Two depth cameras look out of the roof of a robot's nose, and something has to hold them at the right angle. The nose itself lifts off for service, so they can't hang from it.

The base is a horizontal plate with two M4 threads, 166.4 apart. From their midpoint, on the plate's top, the centres of the cameras' rear faces lie 64 to each side, 49.4 forward and 52 up. Both faces lie in one plane that drops toward the front by 19°. Within that plane each camera is turned 25°, so that its outer end points rearward.

A camera measures 66 x 21 x 20 and weighs 50 g. It has two M3 threads in its rear face, 44 apart, and its cable leaves from the middle of that face. The cables run down and forward under the cameras. Floors are smooth, and speed is about 1 m/s. The yearly need is 1,000.

Both rear faces share one plane, so the 25° turns can be made by the hole pattern alone. That leaves a single sheet with two straight bends: a foot on the plate, a wall up, and a shelf that falls forward by 19°. Two separate brackets would need two settings and could drift apart.

The load is only 100 g, so 2 mm aluminium 5052 is ample. It bends well and needs no coating indoors; tumbling takes off the burrs. The 208 mm width covers both cameras and the foot screws.

The cameras sit on the shelf's upper face. M3 screws come from below through 3.4 mm holes, square to the slope. Between each pair a 20 mm hole passes the cable with its plug. The wall stands 14 mm ahead of the foot screws, which leaves them open to a driver from above.

The model, in OpenSCAD:

```openscad
// Camera bracket, in the robot's frame: z is up and forward is -y. The midpoint of the plate's two M4 threads, on its top, lies at (0, -126, 164).

$fn = 96;
eps = 0.01;

SIDES = [1, -1];  // the robot's left, then its right
WALL = 3;  // moulded shells
SEAM = 0.3;
CLEAR_M3 = 3.4;  // clearance holes
CLEAR_M4 = 4.5;
HUMP_TILT = 19;
EYE_X = 64;
EYE_Y = -183;
EYE_Z = 238;
EYE_TURN = 25;
CABLE_HOLE = 20;
PLATE_T = 4;
LOAD_Z = 160;
LOAD_TOP = LOAD_Z + PLATE_T;
CAMERA_SIZE = [66, 21, 20];
CAMERA_HOLES = 44;
PERCH_T = 2;
PERCH_WIDTH = 208;
PERCH_Y = -140;

function unit(v) = v / norm(v);

// The arc that rounds corner p, between its neighbours a and b.
function corner_arc(a, p, b, radius) =
    let (
        u = unit(a - p),
        v = unit(b - p),
        half = acos(u * v) / 2,
        centre = p + unit(u + v) * radius / sin(half),
        start = p + u * radius / tan(half) - centre,
        from = atan2(start.y, start.x),
        sweep = sign(cross(p - a, b - p)) * (180 - 2 * half),
        steps = ceil($fn / 4)
    )
    [for (i = [0:steps]) centre + radius * [cos(from + sweep * i / steps), sin(from + sweep * i / steps)]];

// A polygon of [x, y, corner radius], counter-clockwise.
module rounded(points) {
    n = len(points);
    xy = [for (p = points) [p.x, p.y]];
    polygon([
        for (i = [0:n - 1])
            each points[i].z > 0
                ? corner_arc(xy[(i + n - 1) % n], xy[i], xy[(i + 1) % n], points[i].z)
                : [xy[i]]
    ]);
}

// The section of a bent sheet: the points follow one face, and the metal lies to their left.
module strip(points, thickness) {
    n = len(points) - 1;
    ways = [for (i = [0:n - 1]) unit(points[i + 1] - points[i])];
    turns = [for (i = [0:n]) i == 0 || i == n ? 0 : cross(ways[i - 1], ways[i])];
    near = [
        for (i = [0:n])
            [points[i].x, points[i].y, turns[i] == 0 ? 0 : thickness * (turns[i] > 0 ? 2 : 1)]
    ];
    far = [
        for (i = [n:-1:0])
            let (
                a = ways[max(i - 1, 0)],
                b = ways[min(i, n - 1)],
                q = points[i] + [-a.y - b.y, a.x + b.x] * thickness / (1 + a * b)
            )
            [q.x, q.y, turns[i] == 0 ? 0 : thickness * (turns[i] < 0 ? 2 : 1)]
    ];
    rounded(concat(near, far));
}

SEAT_DROP = CAMERA_SIZE.z + WALL + SEAM;  // the nose slides off over the seats

module at_camera_seats() {
    for (s = SIDES)
        translate([0, EYE_Y, EYE_Z])
            rotate([HUMP_TILT, 0, 0])
                translate([s * EYE_X, 0, -SEAT_DROP])
                    rotate([0, 0, s * EYE_TURN])
                        children();
}

seat_y = EYE_Y + SEAT_DROP * sin(HUMP_TILT);
seat_z = EYE_Z - SEAT_DROP * cos(HUMP_TILT);
slope = [for (y = [PERCH_Y, EYE_Y - 18]) [y, seat_z + (y - seat_y) * tan(HUMP_TILT)]];
path = concat([[PERCH_Y + 22, LOAD_TOP + PERCH_T], [PERCH_Y, LOAD_TOP + PERCH_T]], slope);

difference() {
    rotate([90, 0, 90])
        linear_extrude(PERCH_WIDTH, center = true)
            strip(path, PERCH_T);

    // perch screws
    for (s = SIDES)
        translate([s * 0.4 * PERCH_WIDTH, PERCH_Y + 14, LOAD_TOP - eps])
            cylinder(d = CLEAR_M4, h = PERCH_T + 2 * eps);

    at_camera_seats() {
        // camera screws
        for (s = SIDES)
            translate([s * CAMERA_HOLES / 2, 0, -PERCH_T])
                cylinder(d = CLEAR_M3, h = 3 * PERCH_T, center = true);
        cylinder(d = CABLE_HOLE, h = 3 * PERCH_T, center = true);
    }
}
```
